- Job: floor of a wheeled therapy robot, tying its frame together and carrying the cabinet. 50 a year, used indoors.
- Datum: lift axis; x rearward, y right, mm.
- Below, 60 wide tubes with level tops: crosswise at x −20, 100 and 600; lengthwise at y ±160 from x 189; slanting from (−121, ±420) to (189, ±160). A 2 mm skirt covers the slanting tubes' outer faces and follows the rim.
- Above: cabinet x 100–610, y ±230; side pods to y ±368 from x 388 to 610. Cabinet screws M6 at x 230, 390, 550, y ±210.5; inner plate M6 at (150, 18), (396, 18). All are driven from above.
- Lift mast pads, 134 × 40, welded on at (29, ±145). Transformer, 13 kg, 185 diameter, M8 bolt at (510, 0).
- Tread plates: M3 at (−25, ±255), (10, ±250). The tube under the first pair has 5 mm holes there for the screws' tips.
- Foot stop, 22 barrel, at (54, −272), reaching into the slanting tube below, which has a 25 mm hole there; its lead rises at (260, −70) through a grommet for a 30 hole.
- The wheelchair needs everything ahead of x −60.

The deck must close the frame and give every item above it a fixing. I cut it from 3 mm S235 plate, which welds to the tubes, and powder coat it after welding.

The mast's load goes into the crosswise tubes. Clear of the tubes, the heaviest load given is the transformer, between lengthwise tubes 260 mm apart. 128 N × 260 / 4 = 8.3 Nm across a 185 mm strip gives about 30 MPa, so 3 mm is enough.

The plate runs from x −50 to 653. Its front flanks lie 32 mm from the slanting tubes' centrelines: half a tube plus the skirt. It narrows to 510 mm beside the cabinet, then widens to 740 mm to carry the pods.

Eight 8.7 mm holes take pressed-in M6 nuts, so nobody needs to hold these from below. The four M3 holes are tapped in the plate. A 25 mm hole clears the stop's barrel, a 30 mm hole takes the lead's grommet, and a 9 mm hole passes the transformer bolt.

CAD program (CadQuery, mm):

```python
"""Deck."""

from math import radians, sin, tan
import cadquery as cq

SIDES = (-1, 1)
CLEARANCE = {2.5: 2.9, 3: 3.4, 4: 4.5, 5: 5.5, 6: 6.6, 8: 9, 10: 11}
CLINCH = {3: (4.2, 6.3, 1.5), 4: (5.4, 7.9, 2), 5: (6.4, 8.7, 2), 6: (8.7, 11, 4)}  # self-clinching nuts: hole, collar and height
GROMMET_HOLE = 30
SKIN = 1.5
TUBE = 60
FORK_Y = 420
KNEE_X = -121
KNEE_ANGLE = 40
DECK_T, DECK_FRONT, DECK_REAR, DECK_Y, WAIST_Y, WAIST_END, HIP_X = 3, -50, 653, 370, 255, 185, 362
SKIRT_T, SKIRT_R = 2, 16
WING_X, WAIST_X = (KNEE_X + (FORK_Y - y) / tan(radians(KNEE_ANGLE)) + (TUBE / 2 + SKIRT_T) / sin(radians(KNEE_ANGLE)) for y in (DECK_Y, WAIST_Y))
STEP_SCREWS = [(-25, -255), (10, -250)]
FOOT_STOP_AT = (54, -272)
FOOT_STOP_HOLE = 25
DECK_CABLE_AT = (260, -70)
CAB_Y = 230
FLOOR_RAIL_X = 390
FLOOR_RAIL_HOLES = (-160, 0, 160)
FLOOR_RAIL_GAUGE = 18
PLATE_FEET = (150, 396)
PLATE_SCREW_Y = 18
TRANSFORMER_X = 510


def flipped(spots):
    """The same spots, seen from the other side of the piece."""
    return [(x, -y) for x, y in spots]


def plate(points, thickness):
    """A polygonal plate; a third number rounds that corner."""
    body = cq.Workplane("XY").polyline([p[:2] for p in points]).close().extrude(thickness)
    for x, y, radius in (p for p in points if len(p) == 3):
        body = body.edges(cq.selectors.NearestToPointSelector((x, y, thickness / 2))).fillet(radius)
    return body


def symmetric(half):
    """The corners of an outline that is symmetric about X, from those of one half."""
    return half + [(p[0], -p[1], *p[2:]) for p in reversed(half)]


SKIRT_PATH = [(WING_X, -DECK_Y), (WAIST_X, -WAIST_Y, SKIRT_R), (WAIST_END, -WAIST_Y, SKIRT_R), (HIP_X, -DECK_Y, 3 * SKIRT_R), (DECK_REAR, -DECK_Y, SKIRT_R), (DECK_REAR, 0)]
FLOOR_RAIL_Y = CAB_Y - SKIN - FLOOR_RAIL_GAUGE
FLOOR_SCREWS = [(FLOOR_RAIL_X + x, side * FLOOR_RAIL_Y) for side in SIDES for x in FLOOR_RAIL_HOLES]
DECK_NUTS = FLOOR_SCREWS + [(x, PLATE_SCREW_Y) for x in PLATE_FEET]

rim = [(*p[:2], *(r + SKIRT_T * (p[1] == -DECK_Y) for r in p[2:])) for p in SKIRT_PATH[:-1]]

deck = (
    plate(symmetric([(DECK_FRONT, -DECK_Y, 6)] + rim), DECK_T)
    .faces(">Z")
    .workplane(origin=(0, 0, DECK_T))
    .pushPoints(DECK_NUTS)
    .hole(CLINCH[6][0])
    .pushPoints(STEP_SCREWS + flipped(STEP_SCREWS))
    .hole(3)
    .pushPoints([(TRANSFORMER_X, 0)])
    .hole(CLEARANCE[8])
    .pushPoints([FOOT_STOP_AT])
    .hole(FOOT_STOP_HOLE)
    .pushPoints([DECK_CABLE_AT])
    .hole(GROMMET_HOLE)
)

result = deck
```
